Needed: the motor half of a cross-slot coupling between a servo motor and a gear pump, 300 a year. Distances run from the motor's face.
- Motor shaft: 14 mm, 30 mm long, with a 5 x 5 x 14 mm key centred at 20 mm and standing 2 mm out of the shaft.
- The loose bronze cross piece has a straight tongue 7.9 mm wide and 5 mm long on a 26 mm disc. The disc's face is 35.5 mm out. The tongue must slide freely to take up offset between the shafts.
- Torque 1.27 N m, 3.8 peak, reversing.
- The hub is fixed along the shaft through two access holes at 20 mm, at right angles, one of them over the key.
- The surrounding bore is 32 mm.
- The motor is pushed on blind, so the tongue must find its way in.

Reversing torque goes through the key, and two set screws only hold the hub in place. C45 bar is turned to 28 mm, which leaves 2 mm to the surrounding bore, and is 24 mm long. The 14 mm bore and a broached keyway run right through.

At peak the key carries 3.8 N m / 7 mm = 540 N. On its 9 mm straight length and 2 mm height that is 30 MPa.

The front has a slot 8 mm wide and 5 deep, so the tongue has 0.1 mm of play. Its edges open by 0.8 mm at 45 degrees and lead the tongue in. The slot lies at right angles to the keyway.

Both M5 set screws stand 15 mm from the front, in line with the access holes. Over the key 4.7 mm of wall remains, nearly six turns of thread.

The model, in OpenSCAD:

```openscad
/*
Coupling hub.

Z = 0 is the slotted front, 35 mm out from the motor's face, and Z runs toward the motor. The keyway lies on +X.
*/

$fn = 96;
eps = 0.01;

// M5
thread_d = 5;
thread_pitch = 0.8;
thread_core = 4.2;

drill_point = 118;

bell_len = 46;
motor_shaft = 14;
motor_shaft_len = 30;
access_z = 26;
hub_d = 28;
hub_len = 24;
hub_chamfer = 0.5;
tongue = 8;
tongue_len = 5;
key_width = 5;
key_top = 9.3;
tongue_lead = 0.8;  // on tongue and hub, so that the motor finds it blind
set_screw_z = access_z - bell_len + motor_shaft_len + tongue_len;
set_screw_depth = 9;


// The half section of the turned piece, with its chamfers.
module half_section() {
    r = hub_d / 2;
    bore = motor_shaft / 2;
    c = hub_chamfer;
    polygon([
        [bore, 0],
        [r - c, 0],
        [r, c],
        [r, hub_len - c],
        [r - c, hub_len],
        [bore + c, hub_len],
        [bore, hub_len - c]
    ]);
}


// The room of a tapped hole, from its mouth down -Z.
module tapped(depth) {
    drilled = depth + 2 * thread_pitch;
    point = thread_core / 2 / tan(drill_point / 2);

    // A flat, not a corner, faces each wall of the equally wide keyway.
    rotate(180 / $fn) {
        translate([0, 0, -depth])
            cylinder(d = thread_d, h = depth + eps);
        translate([0, 0, -drilled])
            cylinder(d = thread_core, h = drilled);
        translate([0, 0, -drilled - point])
            cylinder(r1 = 0, r2 = thread_core / 2, h = point + eps);
    }
}


module keyway() {
    translate([0, -key_width / 2, -eps])
        cube([key_top, key_width, hub_len + 2 * eps]);
}


// The slot for the tongue, with its lead.
module slot() {
    half = tongue / 2;
    mouth = half + tongue_lead + eps;
    rotate([90, 0, 0])
        linear_extrude(2 * hub_d, center = true)
            polygon([
                [-mouth, -eps],
                [mouth, -eps],
                [half, tongue_lead],
                [half, tongue_len],
                [-half, tongue_len],
                [-half, tongue_lead]
            ]);
}


difference() {
    rotate_extrude() half_section();
    keyway();
    slot();

    // Set screws, on +X and +Y
    for (way = [0, 90])
        rotate(way)
            translate([hub_d / 2, 0, set_screw_z])
                rotate([0, 90, 0])
                    tapped(set_screw_depth);
}
```
